This part is the upper end of a pH electrode: the user's grip, the shoulder on which the electrode hangs, and the housing for its soldered joints.

Heights are from the shoulder.
- The shoulder rests in a holder, in an 18 mm recess round a hole whose edge is 13.8 mm across.
- The electrode's polycarbonate tube, 12 mm outside and 10 mm inside, ends at 26 mm.
- At 13 mm the tube has a 3 mm fill hole. A rubber plug with a 6 mm head seats on the tube there, and the hole must stay clear.
- The joints are 8.3 mm wide and reach 37 mm. They are potted in resin, which must hold against a pull on the lead.
- The 3 mm lead leaves at the top through a snap-in collar, whose neck is 4.9 mm wide and 2.6 mm long.
- The arm passes 11 mm from the axis.
- Pulling off a storage cap loads it with 7 N.
- Water, 70% ethanol, 5 to 60 °C. 5,000 a year.

The cap is a hollow grip, 45 mm high and 17.3 mm across at the shoulder. That covers the edge of the holder's hole by 1.75 mm all round, fits its 18 mm recess, and clears the arm by over 2 mm.

I mould it in ABS, which glues well to polycarbonate. The tube enters a bore that narrows from 12.66 to 12.2 mm and stops on a ledge at 26 mm. The glued length has about 940 mm², so 7 N is under 0.01 MPa.

A 7 mm window surrounds the fill hole. It lets the plug's head reach the tube and keeps the glued joint back from the hole.

Above the ledge the chamber is 10.4 mm wide, enough for the joints. It narrows to 10 mm and then closes in a cone, so a pull on the lead wedges the resin tighter. The top wall is 2.5 mm thick with a 5 mm hole, into which the collar snaps.

One side has a flat for the thumb.

CAD program (build123d, mm):

```python
"""Electrode cap."""

from build123d import *

WALL = 2.5
SHAFT = 12
SHAFT_TOP = 26
CAP = 17
CAP_HEIGHT = 45
CAP_FLAT = 7.5
FILL_WINDOW = 7
FILL_Z = 13
FILL_TURN = 35
CUT = Mode.SUBTRACT


def prism(plan, z0, z1, spots=((0, 0),), taper=0, mode=Mode.ADD):
    """A sketch at z0, extruded to z1, narrowed by the draft angle and copied to each spot."""
    with BuildPart() as block:
        extrude(plan, z1 - z0)
        if taper:
            draft([face for face in block.faces() if abs(face.normal_at().Z) < 0.5], Plane.XY, taper if z1 > z0 else -taper)
    with Locations(*[(x, y, z0) for x, y in spots]):
        add(block.part, mode=mode)


def disc(d, z0, z1, *args, **more):
    """Round bosses or holes."""
    with BuildSketch() as plan:
        Circle(d / 2)
    prism(plan.sketch, z0, z1, *args, **more)


def cross_holes(spots, d, y0, y1):
    """Holes along y."""
    with Locations(*[Vector(spot) + (0, (y0 + y1) / 2, 0) for spot in spots]):
        Cylinder(d / 2, abs(y1 - y0), rotation=(90, 0, 0), mode=CUT)


def turned(*outline, mode=Mode.ADD):
    """An outline of (r, z), revolved about z."""
    with BuildSketch(Plane.XZ) as section:
        Polygon(*outline, align=None)
    revolve(section.sketch, Axis.Z, mode=mode)


with BuildPart() as cap:
    disc(CAP + 0.3, 0, CAP_HEIGHT, taper=0.5)
    fillet(cap.edges().group_by(Axis.Z)[-1], 5)
    with BuildSketch(Plane.YZ.rotated((0, 0, 180 - FILL_TURN))):  # thumb flat
        Polygon((CAP_FLAT + 2, 7.5), (CAP_FLAT + 2, CAP_HEIGHT), (CAP_FLAT - 0.5, CAP_HEIGHT), (CAP_FLAT, 10), align=None)
    extrude(amount=CAP, both=True, mode=CUT)
    turned((0, 0), (SHAFT / 2 + 0.33, 0), (SHAFT / 2 + 0.1, SHAFT_TOP), (5.2, SHAFT_TOP), (5, CAP_HEIGHT - 5),
           (3.5, CAP_HEIGHT - WALL), (2.5, CAP_HEIGHT - WALL), (2.5, CAP_HEIGHT), (0, CAP_HEIGHT), mode=CUT)
    cross_holes([(0, 0, FILL_Z)], FILL_WINDOW, 0, CAP)  # keeps the glued joint back from the fill hole

result = cap.part
```
